One motor turns four lifting screws through a central gear, which is this part. It must leave the middle open, because a camera looks through it.

- It turns on the outer ring of a thin bearing: 125 mm outside, 13 wide, lower face at z = 0. The inner ring, up to 110 mm across, stands still.
- The gear's weight rests on that outer ring.
- It drives four 50-tooth gears at 150 mm centres and is driven by a 22-tooth pinion at 122 mm. All are module 2, 20°, and face it from z = 0 to 16.
- Tooth force: up to 360 N from the pinion, 90 N to each screw gear.
- Speed 144 rpm, for a few seconds at a time; greased, indoors.
- Fixed plates lie 7 mm below z = 0 and 28 mm above it.
- 300 a year.

The centre distances fix the teeth: 150 less the screw gear's 50 leaves a pitch radius of 100, so 100 teeth of module 2. The rest of the shape follows from the bearing.

The gear is a ring, turned and then hobbed. Its bore takes the bearing's outer ring with a light press, a K7 seat, so that the thin ring isn't squeezed and keeps its running clearance. Above the bearing a lip 3 mm thick closes in to 118 mm. It rests on the outer ring and carries the gear's weight, and it stays clear of the standing inner ring. Bearing and lip together make the 16 mm width, which is also the height over which the mating gears face it.

That width is ample for strength. 360 N on 16 mm of module 2 teeth gives about 360/(16 x 2 x 0.4) = 28 MPa at the root. Tempered 42CrMo4 takes this without hardening, so the ring isn't distorted after hobbing.

The model, in build123d:

```python
"""Sun gear."""

import math
from build123d import *

def sin(angle):
    return math.sin(math.radians(angle))


def cos(angle):
    return math.cos(math.radians(angle))


def tan(angle):
    return math.tan(math.radians(angle))


SIDES = (-1, 1)
MODULE = 2
SUN_TEETH = 100
PINION_TEETH = 22
BACKLASH, PINION_BACKLASH = 0.12, 0.25  # each tooth is thinner by this at the pitch circle: on this gear, and on its pinion
SUN_D = 125
SUN_W = 13
GEAR_W = 16


def corner_cuts(points):
    """For each corner (x, y, radius) of a polygon: where its rounding begins, its middle, and where it ends."""
    cuts = []
    for k, point in enumerate(points):
        here, radius = Vector(*point[:2]), point[2] if len(point) > 2 else 0
        back, on = ((Vector(*points[i % len(points)][:2]) - here).normalized() for i in (k - 1, k + 1))
        half = back.get_angle(on) / 2
        reach = radius / tan(half)
        cuts.append((here + back * reach, here + (back + on).normalized() * (radius / sin(half) - radius), here + on * reach) if radius else (here,))
    return cuts


def outline(points):
    """A polygon with rounded corners, as a face that looks up."""
    cuts = corner_cuts(points)
    with BuildSketch() as sketch:
        with BuildLine():
            for cut, following in zip(cuts, cuts[1:] + cuts[:1]):
                if len(cut) == 3:
                    ThreePointArc(*cut)
                if (following[0] - cut[-1]).length > 1e-6:
                    Line(cut[-1], following[0])
        make_face()
    face = sketch.face()
    return face if face.normal_at().Z > 0 else -face


def chamfered(points):
    """A turned section (r, z, chamfer) with its chamfers cut."""
    out = []
    for k, point in enumerate(points):
        here = Vector(*point[:2])
        ends = [here + (Vector(*points[i % len(points)][:2]) - here).normalized() * point[2] for i in (k - 1, k + 1)] if len(point) > 2 else [here]
        out += [(v.X, v.Y) for v in ends]
    return out


def turn(section, mode=Mode.ADD):
    revolve(Plane.XZ * outline(chamfered(section)), Axis.Z, mode=mode)


def gear_face(teeth):
    """Involute teeth of 20 degrees, the first on +x."""
    pitch = MODULE * teeth / 2
    base, tip, root = pitch * cos(20), pitch + MODULE, pitch - 1.25 * MODULE
    involute = lambda r: math.degrees(math.sqrt((r / base) ** 2 - 1) - math.acos(base / r))
    backlash = PINION_BACKLASH if teeth == PINION_TEETH else BACKLASH
    half = lambda r: 90 / teeth - math.degrees(backlash / 2 / pitch) + involute(pitch) - involute(max(r, base))
    spot = lambda r, angle: Vector(r * cos(angle), r * sin(angle))
    foot, edges = max(root, base), []
    for k in range(teeth):
        middle = 360 * k / teeth
        for s in SIDES:
            edges.append(Edge.make_three_point_arc(*(spot(r, middle + s * half(r)) for r in (foot, pitch, tip))))
            if foot > root:
                edges.append(Edge.make_line(spot(root, middle + s * half(root)), spot(foot, middle + s * half(root))))
        edges.append(Edge.make_line(spot(tip, middle - half(tip)), spot(tip, middle + half(tip))))
        edges.append(Edge.make_line(spot(root, middle + half(root)), spot(root, middle + 360 / teeth - half(root))))
    return Face(Wire(edges))


def cut_teeth(teeth, z0, z1):
    extrude(Pos(0, 0, z0) * gear_face(teeth), z1 - z0, dir=(0, 0, 1), mode=Mode.INTERSECT)


def tip_radius(teeth):
    return MODULE * (teeth + 2) / 2


SUN_SECTION = [(SUN_D / 2 - 0.004, 0, 0.5), (tip_radius(SUN_TEETH), 0), (tip_radius(SUN_TEETH), GEAR_W), (59, GEAR_W, 0.5), (59, SUN_W), (SUN_D / 2 - 0.004, SUN_W)]

with BuildPart() as part:
    turn(SUN_SECTION)
    cut_teeth(SUN_TEETH, 0, GEAR_W)

result = part.part
```
